The operator runs a curing oven from a housing on the front of its door. Heights are from the floor, depths from the door's face.
- The door's face is flat up to 1,518 mm. Its left edge is 142 mm from the housing's centreline.
- Emergency stop: 22 mm device on the centreline at 1,153 mm, with a 68 mm collar. Its contacts reach 43 mm behind the front.
- Touch panel: sits in a separate seat, 224 mm wide, welded into the front between 1,219 and 1,412 mm. It reaches 44 mm behind the front and gives off 7 W.
- USB socket and reset button: 22 mm devices, on the right side.
- Wires come through the door, behind the housing.
- Inside, near the top, a separate welded strap slides up over two screw heads under a rail on the door. It keeps the top from coming forward, but carries no weight. Below, two M5 screws enter a second rail from underneath, 80 mm either side of centre and 12 mm from the door; they hold the housing up, and they alone must free it.
- 60 a year.

The housing is a pan, open toward the door, 260 mm wide, 410 mm high and 50 mm deep. The depth follows from what is inside: it leaves 7 mm behind the stop's contacts and 6 mm behind the touch panel. The width leaves 18 mm of front on each side of the panel's seat. The top slopes and ends at 1,517 mm, just inside the door's flat face.

It is laser cut from one sheet of 1.52 mm steel and folded on all four sides, so 60 a year need no press tool. The corners are welded and ground before powder coating, and the upright front edges are rounded to 5 mm.

Stop, USB socket and reset button have 22.5 mm holes. The opening for the seat is 224 × 194 mm. Ten 7 mm holes in each side, beside and above the top of the panel, let its warmth out. Two 5.5 mm holes in the floor take the screws, which a key reaches from below. Once they are out, the housing drops clear of the upper screw heads, so a hand must hold it.

The part in CadQuery (millimetres):

```python
"""Control pod.

z = 0 is the floor and y = 0 the door's face, with the housing toward -y.
x = 0 is the middle of the door, 298 to the right of the housing's centreline.
"""

import math
import cadquery as cq

T = 1.52
SEAM = 0.2  # between two flanges at a welded corner
M5_CLEAR = 5.5
M22_PANEL = 22.5
POD_X, POD_W, POD_D, POD_Z0, POD_KNEE, POD_Z1, POD_R = -298, 260, 50, 1107, 1490, 1517, 5
POD_VENTS, POD_VENT_Z, POD_VENT_PITCH, POD_VENT_Y = 10, 1342, 10.5, -16
POD_PEG_X = 80
POD_PEG_Y = -12
SEAT_W = 224
SEAT_Z = 1219
SOFFIT_Z = 1412
STOP_Z = 1153

x0, x1 = POD_X - POD_W / 2, POD_X + POD_W / 2
front, top_y = -POD_D, -1
slope = math.atan2(POD_Z1 - POD_KNEE, top_y - front)
inward = (T * math.sin(slope), -T * math.cos(slope))  # through the bevelled sheet
top = (top_y, POD_Z1)
start = (front + POD_R, POD_KNEE + POD_R * math.tan(slope))
inner_top = (top[0] + inward[0], top[1] + inward[1])
inner_start = (start[0] + inward[0], start[1] + inward[1])
inner_knee = (front + T, POD_KNEE + T * (math.tan(slope) - 1 / math.cos(slope)))


def along_x(points, start_x, end_x):
    """Extrudes a polygon in y and z."""
    return cq.Workplane("YZ", origin=(start_x, 0, 0)).polyline(points).close().extrude(end_x - start_x)


# Bevel, front and bottom, bent from one sheet
pod = (
    along_x(
        [
            top, (front, POD_KNEE), (front, POD_Z0), (0, POD_Z0),
            (0, POD_Z0 + T), (front + T, POD_Z0 + T), inner_knee, inner_top,
        ],
        x0 + POD_R,
        x1 - POD_R,
    )
    .edges("|X")
    .filter(lambda e: abs(e.Center().y - (front + T)) < 1e-3)
    .fillet(T)
    .edges("|X and <Y")
    .fillet(2 * T)
)

# Bevel and bottom flanges, up to the welded corners
bevel = along_x([top, start, inner_start, inner_top], x0 + T + SEAM, x1 - T - SEAM)
bottom = along_x(
    [(front + POD_R, POD_Z0), (0, POD_Z0), (0, POD_Z0 + T), (front + POD_R, POD_Z0 + T)],
    x0 + T + SEAM,
    x1 - T - SEAM,
)

# Front and sides, with rounded upright corners
wrap_z0, wrap_z1 = POD_Z0 + 2 * T, POD_KNEE - 2
wrap = (
    cq.Workplane("XY", origin=(POD_X, -POD_D / 2, wrap_z0))
    .rect(POD_W, POD_D)
    .extrude(wrap_z1 - wrap_z0)
    .edges("|Z and <Y")
    .fillet(POD_R)
)
hollow = (
    cq.Workplane("XY", origin=(POD_X, (T - POD_D) / 2, wrap_z0))
    .rect(POD_W - 2 * T, POD_D - T)
    .extrude(wrap_z1 - wrap_z0)
    .edges("|Z and <Y")
    .fillet(POD_R - T)
)
pod = pod.union(bevel).union(bottom).union(wrap.cut(hollow))

for x in (x0, x1 - T):
    pod = pod.union(
        along_x([(0, POD_Z1), top, start, (front + POD_R, POD_Z0), (0, POD_Z0)], x, x + T)
    )

# Opening in the front
pod = pod.cut(
    cq.Workplane("XZ", origin=(POD_X, front, (SOFFIT_Z + 1 + SEAT_Z - SEAM) / 2))
    .rect(SEAT_W, SOFFIT_Z + 1 - SEAT_Z + SEAM)
    .extrude(-T)
)

# 22 mm control device
pod = pod.cut(
    cq.Workplane("XZ", origin=(POD_X, front, STOP_Z)).circle(M22_PANEL / 2).extrude(-T)
)

# USB socket and reset button
pod = pod.cut(
    cq.Workplane("YZ", origin=(x1, -POD_D / 2, STOP_Z + 12))
    .pushPoints([(0, 0), (0, -33)])
    .circle(M22_PANEL / 2)
    .extrude(-T)
)

# Screws
pod = pod.cut(
    cq.Workplane("XY", origin=(POD_X, POD_PEG_Y, POD_Z0))
    .pushPoints([(-POD_PEG_X, 0), (POD_PEG_X, 0)])
    .circle(M5_CLEAR / 2)
    .extrude(T)
)

# Vents, through both sides
pod = pod.cut(
    cq.Workplane("YZ", origin=(x0, POD_VENT_Y, POD_VENT_Z))
    .pushPoints([(0, k * POD_VENT_PITCH) for k in range(POD_VENTS)])
    .circle(7 / 2)
    .extrude(POD_W)
)

result = pod
```
